Two of these hold a touch display behind a window in a 1.5 mm sheet cover, with the glass flush outside. 50 are needed a year. Heights are from the cover's inner face, lengths from the display's centre line.
- The display has two M3 lugs per side, at ±32.8, ending 7 mm behind the cover's inner face. Their threads are 5 deep.
- The window ends at ±56, and the display's body at ±50.
- Two M3 flat-head screws come through the cover at ±61.5.
- A finger may press with 30 N right over one lug.
- The computer behind the display starts beyond 17 mm, so there is room up to there.
- Dry, inside the housing.

The lugs sit 7 mm behind the sheet, and the screws lie outside the window. A bar with two feet joins them. It is sawn from 10 mm square 6061 bar, 131 mm long, and a span 114 mm long and 7 mm deep is milled out. The feet start at ±57, just clear of the window, and give the cover screws up to 10 mm of thread. Their mouths are opened to 4 mm.

A 3 mm web remains under the lugs. With 30 N over one lug the bending moment is 30 x 28.7 x 94.3 / 123 = 660 N mm. Beside the 3.4 mm hole the section is 6.6 x 3, or 9.9 mm³, so the stress is 67 MPa, well below the alloy's yield.

Both ends are alike, so the bar fits either side and either way round.

CAD program (CadQuery, mm):

```python
"""Display bridge."""

import cadquery as cq

CLEAR = {3: 3.4, 4: 4.5, 5: 5.5}
MOUTH_D = 4
SHEET = 1.5
DISPLAY_LUG_Y = 32.8
DISPLAY_DEPTH = 8.5
DISPLAY_SCREW_Y = 61.5
BRIDGE_W, BRIDGE_H, BRIDGE_LENGTH, BRIDGE_SPAN = 10, 10, 131, 114

span = cq.Workplane("XY").rect(BRIDGE_W, BRIDGE_SPAN).extrude(-(DISPLAY_DEPTH - SHEET))

bridge = (
    cq.Workplane("XY")
    .rect(BRIDGE_W, BRIDGE_LENGTH)
    .extrude(-BRIDGE_H)
    .cut(span)
    .pushPoints([(0, -DISPLAY_SCREW_Y), (0, DISPLAY_SCREW_Y)])
    .cskHole(3, MOUTH_D, 90)
    .pushPoints([(0, -DISPLAY_LUG_Y), (0, DISPLAY_LUG_Y)])
    .hole(CLEAR[3])
)

result = bridge
```
